The rear part of a printer's electronics bay, where the power socket sits, needs a cover that a teacher can take off. Datum: the bay's rear right corner; distances go left and forward.

- The opening's outer edges are 69.5 wide, from the rear wall to 118 forward, where the front lid begins.
- The bay's walls are 33 high and stand on a 5 mm base plate.
- Posts with 3.4 mm through holes stand at (4, 4), (57, 4) and (4, 106), given as left and forward. Under each is an M3 thread in the base plate.
- A motor cover overhangs the opening from 50 left outward and from 54 forward. Its underside is 36.3 above the plate.
- Only hands load it. The bay gets warm, not hot.
- 400 a year.

It is a flat plate of printed PETG, with its top face on the printer's bed so that the visible side is smooth.

The overhanging motor cover sets the thickness. Between the walls at 33 mm and its underside at 36.3 there is room for 3.3 mm, so I make the lid 3 mm and keep 0.3 to slide it in. That overhang also keeps the fourth corner down, where there is no post, so three screws do.

The same three screws can hold lid and walls together: M3 × 40 passes 3 mm of lid and 33 mm of wall, and leaves 4 mm in the 5 mm base plate. The holes are 3.4 mm.

The lid is flush with the walls, 69.5 × 117.6 mm. The missing 0.4 mm is the gap to the front lid, so either comes off alone. The corners are rounded by 1 mm.

The model, in FreeCAD:

```python
"""Rear lid."""

import FreeCAD as App
import Part
from FreeCAD import Vector

CLEAR = {2: 2.1, 2.2: 2.4, 2.5: 2.9, 3: 3.4, 4: 4.5, 5: 5.5}  # clearance holes; from M2.5 up, ISO 273 medium
BAY = [(-161, -108), (-46, -108), (-46, 92), (-115.5, 92), (-115.5, -26), (-161, -26)]
LID_T = 3
BAY_POSTS = [(-157, -104), (-50, -104), (-50, -14), (-50, 88), (-103, 88)]


def make_rear_lid():
    """Over the power socket. The bay's rear right corner lies at (-46, 92); x runs to the right, y to the rear, and z up from the walls' top."""
    (right, rear), (inner, step) = BAY[2], BAY[4]
    front = step + 0.4
    lid = Part.makeBox(right - inner, rear - front, LID_T, Vector(inner, front, 0))
    lid = lid.makeFillet(1, [e for e in lid.Edges if e.BoundBox.ZLength > LID_T / 2])
    holes = [Part.makeCylinder(CLEAR[3] / 2, LID_T, Vector(x, y, 0)) for x, y in BAY_POSTS[2:]]
    return lid.cut(holes)


result = make_rear_lid()
Part.show(result)
```
